One of these closes each end of a permanent-magnet rotor. It anchors the tape that binds the magnets, and gives metal to drill away for balancing.

- Shaft seat 16 js6; the plate must hold without a key, and can be fitted hot
- Inner face against the iron core, 23 mm across, with magnets round it to 28.7 mm
- The tape, 0.25 mm thick, runs off the magnets on to the plate and must come down to a smaller diameter without a sharp bend
- A ring 4.5 long is shrunk on at the outer end: its outer 2.5 mm grips the plate with a bore of 26.37 H6, and its inner 2 mm is opened out to 26.9 and traps the tape's edge
- The plate must not short the magnets' field
- 7 mm of length available; stator bore 30 mm
- 4,500 rpm; 6,000 pieces a year

Steel here would short the magnets' ends, so the plate is brass, which is non-magnetic, easy to drill for balance and quick to turn. Bore, ring seat and slope are cut in one chucking so that they run true.

The bore is 15.97 mm, about 0.02 to 0.04 tight on the shaft. At 250 °C it grows by some 0.07 mm and slides on freely.

Outside, the plate starts level with the magnets at 28.7 mm for 0.5 mm, then slopes down over 1.5 mm to 26.4. The tape follows that slope and can't slip off endways once the ring sits over its edge. The ring is 0.011 to 0.037 mm tight on the 26.4 mm seat. The full 7 mm length is used, which leaves solid metal under the ring for the balancing holes.

The part in OpenSCAD (millimetres):

```openscad
// End plate.

$fn = 96;

LEAD_IN = 0.5;
CORE_SEAT_D = 16;
MAGNET_D = 28.7;
PLATE_T = 7;
PLATE_STEP_D = 26.4;
PLATE_LAND = 0.5;
PLATE_SLOPE = 1.5;
PRESS = 0.03;

bore_r = (CORE_SEAT_D - PRESS) / 2;
step_r = PLATE_STEP_D / 2;

module plate() {
    rotate_extrude()
        polygon([
            [bore_r + 0.3, 0],
            [MAGNET_D / 2, 0],
            [MAGNET_D / 2, PLATE_LAND],
            [step_r, PLATE_LAND + PLATE_SLOPE],
            [step_r, PLATE_T - 0.3],
            [step_r - 0.3, PLATE_T],
            [bore_r + LEAD_IN, PLATE_T],
            [bore_r, PLATE_T - LEAD_IN],
            [bore_r, 0.3]
        ]);
}

plate();
```
